- Job: the frame of a clamp-on radiator foot. It joins two casters to the heater's hub.
- Datum: centre of the upper face; x lengthwise, z up.
- Hub: 56 to 64 mm round, lying across the plate at x = 0.
- Caster stems at x = ±87.5: 8.2 mm square necks 1 mm high, M8 studs, 14 mm collars below, 13 mm nut bosses above.
- Clamp legs: M6, 70 mm apart on the centre line. Other clamps, down to 50 mm apart, must fit too.
- Clamp nuts below: 11.5 mm bosses, with wings spreading to 25.6 mm.
- Caster hoods turn 15 mm below the datum.
- Loads: 360 N down at the middle, with wheel contacts up to 101.5 mm out; also 1,670 N up at each leg.
- Indoors, sometimes damp; white.
- 200,000 a year.

The clamp sets the strength: 1,670 × 35 = 58 N m at mid-length, plus 180 × 101.5 = 18 N m from the load. A flat 1.5 mm strip can't carry that, so the sheet is drawn into a channel 7.5 mm deep with a 27 mm crown. Its section modulus of about 246 mm³ gives 310 MPa, which calls for S355.

The plate is blanked, drawn in one stroke, then trimmed and pierced. Walls slope 10 degrees and inside radii are 3 mm, twice the sheet. The crown keeps about 19 mm of flat width for the collars and nuts.

The rim is 58 mm wide along the middle, where bending peaks, and tapers to almost nothing at the ends. Square holes of 8.6 mm stop the stems turning and leave room for powder coat. Slots 6.6 mm wide, from 21.5 to 39 mm out, take the different clamps.

CAD program (FreeCAD, mm):

```python
"""Plate. z = 0 is the floor, 57 mm below the brief's datum; x and y are the same."""

import FreeCAD as App
import Part
from FreeCAD import Vector
from math import acos, atan2, cos, degrees, hypot, radians, sin, tan

plate_length, plate_width, plate_top = 210, 58, 57
sheet = 1.5
stem_x = 87.5
waist_length, corner_r = 110, 15  # the parallel part of the rim
step, crown_width, wall_slope, form_r = 7.5, 27, 10, 2 * sheet
slot_inner, slot_outer, slot_width = 43, 78, 6.6  # over the slots' ends
stem_hole, stem_hole_r = 8.6, 1  # square, for the stem's neck
end_r = plate_length / 2 - stem_x

up = Vector(0, 0, 1)
through = Vector(0, 0, -step - 2 * sheet)


def polar(r, angle, about=(0, 0)):
    return (about[0] + r * cos(radians(angle)), about[1] + r * sin(radians(angle)))


def hat(drop):
    """The solid under the plate's upper face (drop 0) or under its lower face (drop = sheet)."""
    top, rim = plate_top - drop, plate_top - step - drop
    top_r = crown_width / 2 - drop * tan(radians(45 - wall_slope / 2))
    foot_r = top_r + step * tan(radians(wall_slope))

    section = Part.makePolygon([
        Vector(-stem_x, -foot_r, rim),
        Vector(-stem_x, foot_r, rim),
        Vector(-stem_x, top_r, top),
        Vector(-stem_x, -top_r, top),
        Vector(-stem_x, -foot_r, rim),
    ])
    middle = Part.Face(section).extrude(Vector(2 * stem_x, 0, 0))
    stem = Vector(stem_x, 0, rim)
    right_end = Part.makeCone(foot_r, top_r, step, stem, up, 180).rotated(stem, up, -90)
    left_end = right_end.rotated(Vector(0, 0, 0), up, 180)

    length, width = plate_length + 40, plate_width + 40
    base = Part.makeBox(length, width, 10, Vector(-length / 2, -width / 2, rim - 10))
    solid = base.multiFuse([middle, right_end, left_end]).removeSplitter()

    crown_edges = [e for e in solid.Edges if abs(e.CenterOfMass.z - top) < 0.1]
    solid = solid.makeFillet(form_r + sheet - drop, crown_edges)
    foot = [
        e for e in solid.Edges
        if abs(e.CenterOfMass.z - rim) < 0.1
        and abs(e.CenterOfMass.x) < plate_length / 2
        and abs(e.CenterOfMass.y) < plate_width / 2
    ]
    return solid.makeFillet(form_r + drop, foot)


def plate_outline():
    reach = (stem_x - waist_length / 2, plate_width / 2)
    tangent = polar(end_r, 180 - degrees(atan2(reach[1], reach[0]) + acos(end_r / hypot(*reach))), (stem_x, 0))
    back = [
        Vector(-tangent[0], tangent[1], plate_top),
        Vector(-waist_length / 2, reach[1], plate_top),
        Vector(waist_length / 2, reach[1], plate_top),
        Vector(tangent[0], tangent[1], plate_top),
    ]
    front = [Vector(-p.x, -p.y, p.z) for p in back]
    right_end = Part.Arc(back[-1], Vector(plate_length / 2, 0, plate_top), front[0]).toShape()
    left_end = Part.Arc(front[-1], Vector(-plate_length / 2, 0, plate_top), back[0]).toShape()
    rim = Part.Wire(
        Part.makePolygon(back).Edges + [right_end] + Part.makePolygon(front).Edges + [left_end]
    )
    solid = Part.Face(rim).extrude(through)
    corners = [e for e in solid.Edges if abs(abs(e.CenterOfMass.x) - waist_length / 2) < 0.1]
    return solid.makeFillet(corner_r, corners)


def square_hole(x):
    corner = Vector(x - stem_hole / 2, -stem_hole / 2, plate_top + through.z)
    box = Part.makeBox(stem_hole, stem_hole, -through.z, corner)
    upright = [e for e in box.Edges if abs(e.tangentAt(e.FirstParameter).z) > 0.9]
    return box.makeFillet(stem_hole_r, upright)


def slot(x):
    r = slot_width / 2
    half = (slot_outer - slot_inner) / 4  # to the slot's end
    a = Vector(x - half + r, r, plate_top)
    b = Vector(x + half - r, r, plate_top)
    c = Vector(x + half - r, -r, plate_top)
    d = Vector(x - half + r, -r, plate_top)
    wire = Part.Wire([
        Part.LineSegment(a, b).toShape(),
        Part.Arc(b, Vector(x + half, 0, plate_top), c).toShape(),
        Part.LineSegment(c, d).toShape(),
        Part.Arc(d, Vector(x - half, 0, plate_top), a).toShape(),
    ])
    return Part.Face(wire).extrude(through)


upper, lower, outline = hat(0), hat(sheet), plate_outline()

stem_holes = [square_hole(x) for x in (-stem_x, stem_x)]
slot_x = (slot_inner + slot_outer) / 4
slots = [slot(x) for x in (-slot_x, slot_x)]

for hole in stem_holes + slots:
    outline = outline.cut(hole)

result = upper.cut(lower).common(outline)
Part.show(result)
```
